Part: the closure for one stator slot in an 80 kW alternator. It keeps the wires from working out through the slot's mouth into the rotor, which turns at 1,800 rpm with an air gap of 1.8 mm.

All radii are from the shaft's axis. The stator bore is at 135 mm. Behind it the slot is 10 mm wide, from radius 136 to 162 mm, and opens to the bore through a mouth 3.2 mm wide. The tooth tips beside the mouth are about 1 mm thick. The core is a 280 mm stack of thin steel sheets that are insulated from each other. A U-shaped paper liner surrounds the wires on three sides and stands 8 mm out of the core at both ends.

The closure goes in endwise after the wires, and is varnished together with them. Slot depth is needed for copper. There are 48 slots in each machine, so we need 28,800 a year.

A metal strip would bridge the insulated sheets along the whole core and carry eddy currents, so the wedge is glass-epoxy laminate, G10. The section is a plain rectangle, which is sawn from 2 mm sheet without any form tool.

It is 9.9 mm wide in the 10 mm slot. That leaves 0.05 mm a side to slide it in, and the varnish fills the rest. Each tooth tip overlaps it by about 3.3 mm, so it cannot drop through the 3.2 mm mouth.

At 2 mm thick it occupies radius 136 to 138 mm. That closes the open side of the liner and leaves 24 of the slot's 26 mm for liner and wire.

The length is 296 mm, the core's 280 plus 8 mm at each end. It therefore covers the liner's open side to its very ends, and the wires do not pass a bare steel edge where they leave the core.

The model, in build123d:

```python
"""Slot wedge."""

import math
from build123d import *

CORE_X = (-520, -240)
SLOT_W = 10
SLOT_R = (136, 162)
WEDGE_T = 2
LINER_CUFF = 8
WAYS = {"x": Vector(1, 0, 0), "y": Vector(0, 1, 0), "z": Vector(0, 0, 1)}


def about(middle, size):
    return (middle - size / 2, middle + size / 2)


def grown(span, by):
    return (span[0] - by, span[1] + by)


def outline(points):
    corners = []
    for before, here, after in zip([points[-1], *points], points, [*points[1:], points[0]]):
        at, radius = Vector(*here[:2]), here[2] if len(here) > 2 else 0
        if radius:
            back, on = ((Vector(*p[:2]) - at).normalized() for p in (before, after))
            half = math.radians(back.get_angle(on)) / 2
            corners.append((at + back * (radius / math.tan(half)), at + (back + on).normalized() * (radius / math.sin(half) - radius), at + on * (radius / math.tan(half))))
        else:
            corners.append((at,))
    with BuildSketch() as sketch:
        with BuildLine():
            for corner, following in zip(corners, [*corners[1:], corners[0]]):
                if len(corner) == 3:
                    ThreePointArc(*corner)
                if (corner[-1] - following[0]).length > 1e-6:
                    Line(corner[-1], following[0])
        make_face()
    return sketch.sketch


def oblong(u, v, radius=0):
    return outline([(u[0], v[0], radius), (u[1], v[0], radius), (u[1], v[1], radius), (u[0], v[1], radius)])


def prism(sketch, axis, span, mode=Mode.ADD):
    plane, way = ({"x": Plane.YZ, "y": Plane.XZ, "z": Plane.XY}[axis], WAYS[axis]) if isinstance(axis, str) else (axis, axis.z_dir)
    extrude(sketch.moved(Pos(way * min(span)) * plane.location), amount=max(span) - min(span), dir=way, mode=mode)


def block(x, y, z, mode=Mode.ADD):
    prism(oblong(x, y), "z", z, mode)


with BuildPart() as part:
    block(grown(CORE_X, LINER_CUFF), (SLOT_R[0], SLOT_R[0] + WEDGE_T), about(0, SLOT_W - 0.1))

result = part.part
```
